Link between shoulder and elbow of a welding robot, beside both joints. Datum: shoulder axis and the robot's mid-plane; x forward, y left, z along the link.
- Shoulder drive: 130 mm pilot, face at y −56, nine M10 on 100 mm. Its 183 mm case needs shielding from spatter; the turret's face is at y −8.
- Elbow drive at z 614: 94 mm pilot, face at y −108, nine M8 on 68 mm; case 133 mm, elbow face at y −66.
- When the forearm folds back, the elbow's hood swings past the link's inner side and reaches y −108.
- Shoulder stop pads meet the link at x 95 to 110, z 44 and at x 88 to 104, z −57, both at y −15 to −55; their faces lean 3°, closer together further out. An M12 stop pin for the elbow stands at (−17, −69, 516).
- Harness clamps, one M6 each: (0, −126, 158), (0, −151, 474). Cable clamps, two M5 38 mm apart: (14, −200, 203), (−16, −211, 414).
- 5 mm gauge holes: (−69, −19, 77), (75, −107, 598).
- A grease port M10 × 1 in the middle of each hub. For the user, one M6 each at (63, −156, 250), (59, −160, 420). A flat of 41 × 81 mm with round ends for the label at (0, −209, 328).
- Peak torques: 1,500 N m shoulder, 612 N m elbow. 4,000 yearly.

Every kilogram here loads the shoulder drive, so the link is A356, heat-treated, and hollow. At 4,000 a year a gravity die with sand cores pays.

The shank bows out to y −135 to −205 at mid length, which leaves 27 mm beside the elbow's hood as it swings past. There it is a 112 × 70 mm tube with 7 mm walls, closed against twist. Towards each end a window in the outer side lets the harness in and gives access to the drive screws; the wall thickens inward there to make up for the opening.

Both hubs are dished. Their floors are 16 and 14 mm thick under the screw heads, and skirts of 206 and 148 mm diameter reach over the drive cases to within 3 mm of the neighbouring faces, which keeps spatter off the seals.

A dog on the larger skirt has two flat ends for the shoulder's pads, and a second one near the elbow carries the stop pin. Clamp bosses are cast on and drilled in jigs.

CAD program (FreeCAD, mm):

```python
"""Lower arm."""

import math
import FreeCAD as App
import Part
from FreeCAD import Vector

LOWER_ARM = 614


def spline(points, first, last):
    """The smooth cubic edge through points at the parameters 0, 1, 2..., with these derivatives at its ends."""
    a, b = points[0] + first * (1 / 3), points[-1] - last * (1 / 3)
    inner = [p * 6 for p in points[1:-1]]
    inner[0] = inner[0] - a * 1.5
    inner[-1] = inner[-1] - b * 1.5
    count = len(inner)
    pivots = [3.5] + [4.0] * (count - 2) + [3.5]
    for k in range(1, count):
        inner[k] = inner[k] - inner[k - 1] * (1 / pivots[k - 1])
        pivots[k] -= 1 / pivots[k - 1]
    inner[-1] = inner[-1] * (1 / pivots[-1])
    for k in range(count - 2, -1, -1):
        inner[k] = (inner[k] - inner[k + 1]) * (1 / pivots[k])
    curve = Part.BSplineCurve()
    curve.buildFromPolesMultsKnots([points[0], a, *inner, b, points[-1]], [4] + [1] * count + [4], [float(k) for k in range(count + 2)], False, 3)
    return curve.toShape()


def cross_section(x, y0, y1, z0, z1, n, mid, slope):
    """The outline across X at x: y0 to y1 wide at height mid, z0 to z1 high. n: 2 an ellipse, 3 full, 6 nearly square. Both halves lean in from mid by slope, the draft."""
    y, half, edges = (y0 + y1) / 2, (y1 - y0) / 2, []
    for high in (z1 - mid, z0 - mid):
        lean = min(slope * abs(high), 0.6 * half)
        turns = [k * math.pi / 400 for k in range(401)]
        rise = [abs(math.sin(t)) ** (2 / n) if 0 < k < 400 else 0 for k, t in enumerate(turns)]
        fine = [Vector(x, y + (half - lean * r) * math.copysign(abs(math.cos(t)) ** (2 / n), math.cos(t)), mid + high * r) for t, r in zip(turns, rise)]
        run = [0]
        for a, b in zip(fine, fine[1:]):
            run.append(run[-1] + (b - a).Length)
        points = [fine[0]]
        for k in range(1, 12):
            s = run[-1] * k / 12
            i = max(j for j in range(400) if run[j] <= s)
            points.append(fine[i] + (fine[i + 1] - fine[i]) * ((s - run[i]) / (run[i + 1] - run[i])))
        points.append(fine[-1])
        first, last = [Vector(0, -lean, way * high).normalize() * (run[-1] / 12) for way in (1, -1)]
        if high < 0:
            points, first, last = points[::-1], last * -1, first * -1
        edges.append(spline(points, first, last))
    return Part.Wire(edges)


def rounded(s, depth):
    """Rows that close the end s over depth: a barrel about y."""
    x, y0, y1, z0, z1, n, mid = s
    return [(x + depth * (1 - math.sqrt(1 - f * f)), y0, y1, mid + (z0 - mid) * f, mid + (z1 - mid) * f, n, mid)
            for f in (0.12, 0.2, 0.3, 0.4, 0.5, 0.6, 0.7, 0.8, 0.87, 0.93, 0.97, 0.99, 1)]


def even(rows):
    """Rows at even steps, on curves that pass through the given ones and never overshoot them: a loft through uneven sections bulges."""
    steps = [math.hypot(b[0] - a[0], max(abs(v - u) for u, v in zip(a[1:5], b[1:5]))) for a, b in zip(rows, rows[1:])]
    rates = [[(v - u) / h for u, v in zip(a, b)] for a, b, h in zip(rows, rows[1:], steps)]
    slopes = [rates[0], *([2 * p * q / (p + q) if p * q > 0 else 0 for p, q in zip(a, b)] for a, b in zip(rates, rates[1:])), rates[-1]]
    out, count = [], min(max(round(sum(steps) / 15), 20), 40)
    for i in range(count):
        s, k = i * sum(steps) / (count - 1), 0
        while k < len(steps) - 1 and s > steps[k]:
            s, k = s - steps[k], k + 1
        t, h = s / steps[k], steps[k]
        out.append([(1 + 2 * t) * (1 - t) ** 2 * a + t * (1 - t) ** 2 * h * p + t * t * (3 - 2 * t) * b + t * t * (t - 1) * h * q
                    for a, b, p, q in zip(rows[k], rows[k + 1], slopes[k], slopes[k + 1])])
    return out


def laid(rows, wall, start, end, past):
    if wall:
        slope = lambda k, i: (rows[min(k + 1, len(rows) - 1)][i] - rows[max(k - 1, 0)][i]) / (rows[min(k + 1, len(rows) - 1)][0] - rows[max(k - 1, 0)][0])
        rows = [(r[0], *(r[i] + wall * math.hypot(1, slope(k, i)) * (1 if i % 2 else -1) for i in range(1, 5)), *r[5:]) for k, r in enumerate(rows)]
    for way, depth in ((1, start), (-1, end)):
        first, rest = (rows[0], rows[1:]) if way > 0 else (rows[-1], rows[-2::-1])
        first = (first[0] + way * (wall if depth else -past * bool(wall)), *first[1:])
        rows = ((rounded(first, way * max(depth - wall, 1)) if depth else [first]) + rest)[::way]
    return even(rows)


def place(shape, plane):
    return shape.transformed(plane.toMatrix())


def body(rows, at, wall=0.0, start=0, end=0, past=1.0, draft=2.5):
    """A smooth solid along X through rows (x, y0, y1, z0, z1, n, mid); with wall, the room inside it."""
    rows = laid(rows, wall, start, end, past)
    near = [(rows[max(k - 1, 0)], rows[min(k + 1, len(rows) - 1)]) for k in range(len(rows))]
    steep = [min(math.hypot(1, max(abs(b[1] - a[1]), abs(b[2] - a[2])) / (b[0] - a[0])), 4) for a, b in near]
    sections = [cross_section(*r, math.tan(math.radians(draft)) * s) for r, s in zip(rows, steep)]
    return place(Part.makeLoft(sections, True, False, False, 8), at)


def plane_at(origin, x, z):
    x, z = Vector(*x), Vector(*z)
    return App.Placement(Vector(*origin), App.Rotation(x, z.cross(x), z, "ZXY"))


def offset(plane, distance):
    return plane * App.Placement(Vector(0, 0, distance), App.Rotation())


def right(y, x=0, z=0):
    return plane_at((x, y, z), (1, 0, 0), (0, -1, 0))


def left(y, x=0, z=0):
    return plane_at((x, y, z), (1, 0, 0), (0, 1, 0))


def front(x, y=0, z=0):
    return plane_at((x, y, z), (0, 1, 0), (1, 0, 0))


def polar(r, angle):
    return r * math.cos(math.radians(angle)), r * math.sin(math.radians(angle))


def ring(circle, count):
    """A bolt circle; it straddles x."""
    return [polar(circle / 2, 180 / count + 360 * k / count) for k in range(count)]


def corners(x0, x1, y0, y1, r):
    return [(x1 - r, y1 - r, r), (x0 + r, y1 - r, r), (x0 + r, y0 + r, r), (x1 - r, y0 + r, r)]


def mirrored(circles):
    """The same contour, seen from behind."""
    return [(u, -v, r) for u, v, r in circles[::-1]]


def contour(circles, inset=0, z=0):
    """The band laid anticlockwise round circles (x, y, r), at height z."""
    circles = [(Vector(x, y, z), r - inset) for x, y, r in circles]
    normals = [math.atan2((b - a).y, (b - a).x) - math.acos((ra - rb) / (b - a).Length) for (a, ra), (b, rb) in zip(circles, circles[1:] + circles[:1])]
    on = lambda k, angle: circles[k][0] + Vector(math.cos(angle), math.sin(angle), 0) * circles[k][1]
    edges = []
    for k in range(len(circles)):
        a, b = normals[k - 1], normals[k]
        turn = (b - a) % math.tau
        edges.append(Part.Arc(on(k, a), on(k, a + turn / 2), on(k, b)).toShape())
        edges.append(Part.LineSegment(on(k, b), on((k + 1) % len(circles), b)).toShape())
    return Part.Wire(edges)


def round_tip(solid, height, radius):
    return solid.makeFillet(radius, [e for e in solid.Edges if e.CenterOfMass.z > height - 0.01])


def pad(circles, plane, height, taper=2, edge=0):
    """A contour raised from a plane with draft, its far edge rounded."""
    if taper:
        inset = height * math.tan(math.radians(taper))
        solid = Part.makeLoft([contour(circles), contour(circles, inset, height)], True, True)
    else:
        solid = Part.Face(contour(circles)).extrude(Vector(0, 0, height))
    if edge:
        solid = round_tip(solid, height, edge)
    return place(solid, plane)


def boss(plane, d, height, taper=0, edge=0):
    """A round boss on a plane, with draft, its far edge rounded."""
    tip = d / 2 - height * math.tan(math.radians(taper))
    solid = Part.makeCone(d / 2, tip, height) if taper else Part.makeCylinder(d / 2, height)
    if edge:
        solid = round_tip(solid, height, edge)
    return place(solid, plane)


def spun(points):
    """A profile of (r, z) revolved about Z."""
    points = [Vector(r, 0, z) for r, z in points]
    return Part.Face(Part.makePolygon(points + points[:1])).revolve(Vector(0, 0, 0), Vector(0, 0, 1), 360)


def blend(part, solid, radius):
    """Adds a solid to the part, with a fillet where the two meet."""
    fused = part.fuse(solid)
    old = Part.Compound(part.Edges + solid.Edges)
    meet = []
    for e in fused.Edges:
        middle = e.valueAt((e.FirstParameter + e.LastParameter) / 2)
        if old.distToShape(Part.Vertex(middle))[0] > 0.001:
            meet.append(e)
    return fused.makeFillet(radius, meet)


METRIC = {5: (0.8, 5.5), 6: (1, 6.6), 8: (1.25, 9), 10: (1.5, 11), 12: (1.75, 13.5)}  # pitch, clearance hole
CENTRE = ((0, 0),)
DRILL_POINT, JIG_POINT = 140, 118


def seat(at, d, depth=0, above=4, lead=0):
    """A round seat, recess or spot face, from above its plane to a depth below it."""
    r = d / 2
    mouth = [(r, -lead), (r + lead + 0.5, 0.5), (r, 0.5)] if lead else []
    return place(spun([(0, -depth), (r, -depth), *mouth, (r, above + 1), (0, above + 1)]), at)


def holes(at, d, depth, points=CENTRE, thread=0, pitch=0, ream=0, point=DRILL_POINT):
    """Drilled holes. With thread, d is the thread's size and that is its depth; ream is the depth of an H7 fit."""
    r, step = round(d - pitch - 0.2 * bool(ream), 1) / 2, thread or ream
    wide = d / 2
    mouth = [(r, -step)] * (0 < step < depth) + [(wide, -step)] * (step > 0)
    tool = spun([(0, -depth - r / math.tan(math.radians(point / 2))), (r, -depth), *mouth, (wide, 0.2), (0, 0.2)])
    return [place(tool, at * App.Placement(Vector(u, v, 0), App.Rotation())) for u, v in points]


def flat(at, w, h, above=4):
    """A milled face, w by h about its plane's origin."""
    return pad(corners(-w / 2, w / 2, -h / 2, h / 2, min(w / 2 - 1, h / 2 - 1, 10)), at, above + 1, 0)


def tapped(at, size, thread, points=CENTRE, pitch=0):
    pitch = pitch or METRIC[size][0]
    return holes(at, size, thread + 2.5 * pitch, points, thread, pitch)


def clear(at, size, depth, points=CENTRE):
    return holes(at, METRIC[size][1], depth, points)


# cycloidal reducers; the case seats on z = 0 and the carrier faces up
L_GEAR = dict(flange_d=183, length=48, carrier_d=130, carrier_holes=(100, 9))
U_GEAR = dict(flange_d=133, length=42, carrier_d=94, carrier_holes=(68, 9))
ZERO_D = 5
L_ZERO = [(0, -19)]
BUFFER_STUD = (12, 18)
U_BUFFER_AT = polar(100, -100)
DOG_R, DOG_ROOT, DOG_ENDS, DOG_DRAFT = 119, 70, (46, -58), 3  # the dog on the lower arm's skirt, whose two ends meet the pads


def zero_hole(plane, depth, points=CENTRE):
    return holes(plane, ZERO_D, depth, points, ream=depth, point=JIG_POINT)


STOCK = 2  # left on cast faces that are machined
SHOULDER_RIGHT = -8
L_ZERO_TURN = App.Placement(Vector(0, 0, 0), App.Rotation(Vector(0, 1, 0), -42))
CLAMP_HOLES = [(-19, 0), (19, 0)]
ALONG_ARM = plane_at((0, 0, 0), (0, 0, 1), (-1, 0, 0))  # rows run up z and give y, then the half width
LOWER_ROWS = [(z, y0, y1, -half, half, n, 0) for z, y0, y1, half, n in (
    (-96, -102, -56, 96, 5), (20, -110, -54, 96, 5), (80, -128, -54, 90, 5), (140, -168, -92, 75, 5), (200, -195, -124, 62, 5), (280, -205, -135, 56, 5),
    (400, -208, -140, 54, 5), (470, -201, -136, 56, 5), (540, -178, -114, 65, 4.5), (600, -162, -102, 69, 4), (LOWER_ARM + 69, -156, -102, 69, 4))]
LOWER_WALL = 7
LOWER_SWELLS = [(8, 5)] * 4 + [(0, 0), (3, 1)] + [(9, 3)] * 3
LOWER_CORE_ROWS = [(z, y0 + rim, y1 - rest, x0 + rest, x1 - rest, n, mid) for (z, y0, y1, x0, x1, n, mid), (rim, rest) in zip(LOWER_ROWS[1:-1], LOWER_SWELLS)]
L_SKIRT_D, L_SKIRT_Y, U_SKIRT_D, U_SKIRT_Y, ELBOW_RIGHT = 206, -11, 148, -69, -66
L_HUB, U_HUB = left(SHOULDER_RIGHT - L_GEAR["length"]), left(ELBOW_RIGHT - U_GEAR["length"], 0, LOWER_ARM)
L_HEADS, U_HEADS = right(-72), right(-122, 0, LOWER_ARM)
LOOP_END = plane_at((0, -126, 158), (0, 0, 1), (0, -1, 0))  # the harness runs along the x of these two planes
UPPER_LOOP_START = plane_at((0, -151, 474), (0, *polar(1, 100)), (0, *polar(1, 190)))  # leans out, to start the loop
CLAMP_FACES = [right(-200, 14, 203) * App.Placement(Vector(0, 0, 0), App.Rotation(Vector(1, 0, 0), 14)), right(-211, -16, 414)]  # the lower one leans with the arm, and leads the cable in to the harness's sleeve
LABEL_FACE = right(-209, 0, 328)
USER_BOSSES = [front(63, -156, 250), front(59, -160, 420)]
U_ZERO_PAD = front(75, -107, 598)
U_BUFFER_FACE = left(U_SKIRT_Y, U_BUFFER_AT[0], LOWER_ARM + U_BUFFER_AT[1])


def lower_arm_skin():
    skin = body(LOWER_ROWS, ALONG_ARM, start=96, end=69)
    skin = blend(skin, boss(right(L_SKIRT_Y + STOCK), L_SKIRT_D, 70, edge=3), 3)
    skin = blend(skin, boss(right(U_SKIRT_Y + STOCK, 0, LOWER_ARM), U_SKIRT_D, 56, edge=8), 4)
    dog = Part.Face(Part.makePolygon([Vector(100, -14, 0), Vector(DOG_R, -15, 0), Vector(DOG_R, -60, 0), Vector(100, -64, 0), Vector(100, -14, 0)]))
    dog = dog.rotated(Vector(0, 0, 0), Vector(0, 1, 0), -60).revolve(Vector(0, 0, 0), Vector(0, 1, 0), 120)
    skin = skin.fuse(dog.common(pad(corners(-80, 0, *DOG_ENDS[::-1], 5), front(DOG_ROOT), 50, DOG_DRAFT)))
    skin = skin.cut(pad([(-26, 31, 2.5), (-46, 31, 2.5)], front(DOG_R - 7), 8, -5))  # the slot near its upper end
    skin = blend(skin, pad([(0, 0, 14), (-U_BUFFER_AT[0], -5, 10), (-U_BUFFER_AT[0], 33, 9)], offset(U_BUFFER_FACE, -74), 74 + STOCK, 2, 4), 3)  # the dog that carries the elbow's stop pin
    skin = skin.fuse(pad([(6, 0, 10), (-6, 0, 10)], offset(U_ZERO_PAD, -10), 10, 10, 1.5))
    for face in USER_BOSSES:
        skin = blend(skin, boss(offset(face, -25), 22, 25, 4), 3)
    for face in CLAMP_FACES:
        skin = skin.fuse(pad([(19, 0, 10), (-face.Base.x, 1, 11), (-19, 0, 10), (-face.Base.x, -1, 11)], offset(face, -16), 16, 5))
    label = pad([(0, 20, 22), (0, -20, 22)], offset(LABEL_FACE, -8), 9 + STOCK, 10)
    return skin.fuse(label.common(Part.makeCylinder(300, LOWER_ARM, Vector(0, LABEL_FACE.Base.y - STOCK + 300, 0))))


def lower_arm_rooms():
    """The hollow shank, open to the dished hubs, with a boss for the harness at each end."""
    room = body(LOWER_CORE_ROWS, ALONG_ARM, LOWER_WALL).common(Part.makeBox(240, 250, 422, Vector(-120, -250, 112)))
    room = room.fuse(pad(mirrored([(0, 0, 82), (0, 44, 68)]), left(-230), 230 + L_HEADS.Base.y - STOCK, 1, 6))
    room = room.fuse(pad(mirrored([(0, 76, 58), (0, 150, 38)]), left(-230), 230 + LOOP_END.Base.y + 3, 1, 4))
    room = room.fuse(pad(mirrored([(0, LOWER_ARM, 52), (0, LOWER_ARM - 30, 44)]), left(-230), 230 + U_HEADS.Base.y - STOCK, 1, 5))
    room = room.fuse(pad(mirrored([(0, 580, 40), (0, 480, 38)]), left(-230), 230 + UPPER_LOOP_START.Base.y + 5, 1, 4))
    for face in (LOOP_END, UPPER_LOOP_START):
        room = room.cut(boss(offset(face, -28), 26, 28, 5))
    rooms = [room]
    for gear, hub in ((L_GEAR, L_HUB), (U_GEAR, U_HUB)):
        skirt = Part.makeCylinder(gear["flange_d"] / 2 + 2.5, 64, Vector(0, 0, 6))
        skirt = skirt.makeFillet(4, [e for e in skirt.Edges if e.CenterOfMass.z < 6.01])
        rooms.append(place(skirt, hub))
    return rooms


LOWER_ARM_CUTS = [seat(left(L_SKIRT_Y), L_SKIRT_D + 6), seat(offset(L_HUB, 6), L_GEAR["carrier_d"], 6, above=1, lead=1),
                  seat(left(U_SKIRT_Y, 0, LOWER_ARM), U_SKIRT_D + 6), seat(offset(U_HUB, 6), U_GEAR["carrier_d"], 6, above=1, lead=1),
                  seat(U_BUFFER_FACE, 62), tapped(U_BUFFER_FACE, BUFFER_STUD[0], BUFFER_STUD[1] + 1),
                  seat(L_HEADS, 126), seat(U_HEADS, 88), flat(LABEL_FACE, 50, 90)]
LOWER_ARM_JIG = [clear(L_HUB, 10, 20, ring(*L_GEAR["carrier_holes"])), clear(U_HUB, 8, 18, ring(*U_GEAR["carrier_holes"])), tapped(L_HEADS, 10, 19, pitch=1), tapped(U_HEADS, 10, 17, pitch=1),
                 *(tapped(face, 5, 23, CLAMP_HOLES) for face in CLAMP_FACES), *(tapped(face, 6, 16) for face in USER_BOSSES), *(tapped(face, 6, 12) for face in (LOOP_END, UPPER_LOOP_START)),
                 zero_hole(offset(L_ZERO_TURN, L_SKIRT_D / 2), 5, L_ZERO), zero_hole(U_ZERO_PAD, 5)]
LOWER_ARM_DATUMS = [holes(left(y, 0, z), 6.6, 32) for y, z in ((-104, 180), (-128, 462))]  # the fixture's screws go through these

arm = lower_arm_skin()
for room in lower_arm_rooms():
    arm = arm.cut(room)
for tools in LOWER_ARM_DATUMS + LOWER_ARM_CUTS + LOWER_ARM_JIG:
    arm = arm.cut(tools)

result = arm.removeSplitter()
Part.show(result)
```
